A slim radio beacon stands on a data capsule that is picked up alongside a ship. Swell can throw the beacon against the hull, and something has to take the knock first.

Heights are from the beacon's foot:
- the beacon is a painted aluminium cylinder, 40 mm in diameter and 670 tall, with a whip aerial on its top face
- a 48 mm union surrounds it from 225 to 251
- two steadying cords are tied on at 545; the guard belongs above them, near the top

It must stand at least 15 mm proud all round, leave the hull and the beacon's paint unhurt as far as it can, and come off with a hand tool. The capsule floats with little to spare, so weight up here counts. It goes to 6,000 m for five years. Four are needed a year.

A plain ring meets a hull equally well from every side. I turn it from a slice of acetal bar, which is softer than paint-covered aluminium or a steel hull, doesn't corrode, and weighs under 150 g here.

It is 82 mm across, so it stands 21 mm proud, and 26 mm high, which fits easily between cords and aerial. The bore is 40.3 mm: it slides on from the top and needn't pass the union. Both outer edges are rounded to 5 mm, so that it slides along a hull or a rope instead of catching.

One radial hole at mid-height is tapped M6 for a set screw. The wall is nearly 21 mm thick, so a 16 mm stainless screw behind a nylon plug, 4.8 mm across and 4 mm long, sinks just below the surface. The plug must not be left out: the screw's bare point would cut the paint, and in five years of seawater the aluminium under it could pit, in a case that has to keep out 600 bar. The ring still comes off with a key.

The part in CadQuery (millimetres):

```python
"""Capsule guard."""

import cadquery as cq

CAPSULE_BEACON = (40, 670)
GUARD_PLAY = 0.3
CAPSULE_GUARD = (82, 625)
GUARD_H = 26
GUARD_EDGE = 5

d = CAPSULE_GUARD[0]
beacon_d = CAPSULE_BEACON[0]

bore = beacon_d / 2 + GUARD_PLAY / 2
ring = (
    cq.Workplane("XY")
    .circle(d / 2)
    .extrude(GUARD_H)
    .edges("%CIRCLE")
    .fillet(GUARD_EDGE)
    .faces(">Z")
    .workplane()
    .hole(2 * bore)
)
screw = cq.Workplane("YZ").center(0, GUARD_H / 2).circle(6 / 2).extrude(d)  # tapped M6

result = ring.cut(screw)
```
